The thrusters' leads and the tether enter a drone's dry housing through this end cap. Datum: centre of its outer face, z to sea, y up, x to starboard, in mm.

1. Tube: 110 outside, end at z -4; bore 105.4 for 6.3, then 104 to 23 deep. Radial 3.3 holes at z -7.7, at 35, 145, 215 and 325 degrees. Two O-rings, 100 x 2.5.
2. Tether stem at (0, 39): spigot 11.9 across, 13 long, two O-rings 1.5 thick on 9.6; M3 on a 16 square. Pull 980 N, or 300 N sideways 124 out.
3. Handle block: M4 at (±16, -12.5), lower edge y -17.5; 980 N pull at y -0.5.
4. Thruster frame: M5 at (±18, -27.5).
5. Electronics tray inside, end face z -13: M3 at (0, -14) and (±23, -14).
6. Connectors with 13 mm studs: M10 x 1.5 at (±27, 7) and (±25, 31); M8 x 1 at (±7.5, 4) and (±7.5, 19).
7. 1 MPa, sea water; 1,000 a year.

Nine openings and eight wet blind threads share one face, so leak paths decide its shape. It is turned from 6061-T6, then drilled, reamed and tapped from both faces.

A 13 mm plate matches the connectors' studs and leaves 4.5 mm or more behind every wet blind thread in the face. Pressure alone would ask for less: 1.24 x (46/13)² = 16 MPa in a plain disc.

The handle's pull prises its block about the lower edge, so each M4 sees 980 x 17 / 5 / 2 = 1.7 kN. The stem's side load brings 37 N m to its four M3 threads. Its spigot sits in a bore reamed to 12 mm, which centres it and squeezes its O-rings by a fifth. A 30 degree lead-in lets them enter uncut.

Round the rim, a plug of 103.86 mm carries two O-ring grooves with a 100 mm floor. The radial threads are in a collar outside the seals.

The part in FreeCAD (millimetres):

```python
"""Rear cap."""

import math
import FreeCAD as App
import Part
from FreeCAD import Vector

UP = Vector(0, 0, 1)
DOWN = Vector(0, 0, -1)
SIDES = (-1, 1)
POD_Z = 83
POD_SPLIT = -33  # the thruster pods' seam, from POD_Z; it sets the height of the thruster frame
BRACKET_UNDER = POD_SPLIT - 2.5
CRADLE_T = 10
CRADLE_Z = POD_Z + BRACKET_UNDER
CRADLE_BOLTS = (-18, 18)
CRADLE_BOLT_Z = CRADLE_Z - CRADLE_T / 2
AXIS_Z = 70
TUBE_D = 110
SEAT_D = 104
COLLAR_D = 105.2
COLLAR_L = 6
CAP_FLANGE, CAP_PLATE, CAP_PLUG, CAP_HOLLOW, CAP_FIT, CAP_TAP = 4, 13, 21, 92, 0.14, 8  # every wet blind hole keeps 3.5 or more of metal to the dry side
GROOVE_D = 100
GROOVE_W = 3.3
GROOVES = (12.6, 18.2)
CAP_SCREW_AT, CAP_SCREWS, CAP_SCREW_DEPTH = 7.7, (35, 145, 215, 325), 7
SMALL_FITTING = dict(stud=8, pitch=1, flats=11, nose=8, height=12)  # M8 x 1 circular connector, or a penetrator
MOTOR_FITTING = dict(stud=10, pitch=1.5, flats=14, nose=12, height=13)  # M12 x 1 power connector
STERN_PORTS, BOW_PORTS = ([(side * y, z) for y, z in rows for side in SIDES] for rows in (((27, 7), (25, 31)), ((7.5, 4), (7.5, 19))))  # in the rear cap
TRAY_BOLTS = (-23, 0, 23)
TRAY_BOLT_Z = 56
HANDLE_Z = 62.5
BLOCK, BLOCK_BOLTS = (20, 94, 10), (-16, 16)  # the bar that takes the handle's pull into the rear cap
BLOCK_Z = HANDLE_Z - BLOCK[2] / 2
SOCKET_Z = 109
STEM_BOLTS = 16
SPIGOT_D = 12
SPIGOT_LEAD_IN = 1.2
STEM_PORT = (0, SOCKET_Z - AXIS_Z)


def slope(degrees):
    return math.tan(math.radians(degrees))


def peg(at, d, length, way=UP):
    """A round core pin: d across, from its start along its way."""
    return Part.makeCylinder(d / 2, length, at, way)


def turned(profile):
    """A profile of radius and height, revolved about z."""
    points = [Vector(r, 0, z) for r, z in profile]
    face = Part.Face(Part.makePolygon(points + points[:1]))
    return face.revolve(Vector(0, 0, 0), UP, 360)


def radial_ways():
    return [Vector(math.cos(a), math.sin(a), 0) for a in map(math.radians, CAP_SCREWS)]


def plug_profile():
    """A cap from the rim of its face inward, round the plug with its two O-ring grooves, to the floor. Its face is z = 0 and the sea is above."""
    flange, plug, groove, tip = TUBE_D / 2, (SEAT_D - CAP_FIT) / 2, GROOVE_D / 2, -CAP_FLANGE - CAP_PLUG
    profile = [(flange - 0.5, 0), (flange, -0.5), (flange, -CAP_FLANGE), (COLLAR_D / 2, -CAP_FLANGE), (COLLAR_D / 2, -CAP_FLANGE - COLLAR_L), (plug, -CAP_FLANGE - COLLAR_L)]
    for at in GROOVES:
        profile += [(plug, -at), (groove, -at), (groove, -at - GROOVE_W), (plug, -at - GROOVE_W)]
    return [*profile, (plug, tip + 1.2), (plug - 0.5, tip), (CAP_HOLLOW / 2 + 0.5, tip), (CAP_HOLLOW / 2, tip + 0.5), (CAP_HOLLOW / 2, -CAP_PLATE)]


def cap_holes():
    """What both caps have: two M5 for the cradle and four radial M3 for the tube, outside the seals."""
    radial = [peg(way * (COLLAR_D / 2 - CAP_SCREW_DEPTH) + Vector(0, 0, -CAP_SCREW_AT), 3, CAP_SCREW_DEPTH + 1, way) for way in radial_ways()]
    return radial + [peg(Vector(y, CRADLE_BOLT_Z - AXIS_Z, 0), 5, CAP_TAP, DOWN) for y in CRADLE_BOLTS]


def port_holes():
    """The tapped holes through the cap."""
    rows = ((SMALL_FITTING, BOW_PORTS), (MOTOR_FITTING, STERN_PORTS))
    return [peg(Vector(x, y, 0), fitting["stud"], CAP_PLATE, DOWN) for fitting, ports in rows for x, y in ports]


def stem_bolts(x=0, y=0):
    return [(x + i * STEM_BOLTS / 2, y + j * STEM_BOLTS / 2) for i in SIDES for j in SIDES]


def stem_bore():
    """Reamed, with a lead-in of 30 degrees for the O-rings."""
    r = SPIGOT_D / 2
    bore = turned([(0, 0), (r + SPIGOT_LEAD_IN * slope(30), 0), (r, -SPIGOT_LEAD_IN), (r, -CAP_PLATE), (0, -CAP_PLATE)])
    return bore.translated(Vector(*STEM_PORT, 0))


cap = turned([(0, 0), *plug_profile(), (0, -CAP_PLATE)])
holes = cap_holes() + port_holes()
holes += [peg(Vector(y, TRAY_BOLT_Z - AXIS_Z, -CAP_PLATE), 3, CAP_TAP, UP) for y in TRAY_BOLTS]
holes += [peg(Vector(y, BLOCK_Z - AXIS_Z, 0), 4, CAP_TAP, DOWN) for y in BLOCK_BOLTS]
holes += [stem_bore(), *(peg(Vector(x, y, 0), 3, CAP_TAP + 0.5, DOWN) for x, y in stem_bolts(*STEM_PORT))]

result = cap.cut(holes)
Part.show(result)
```
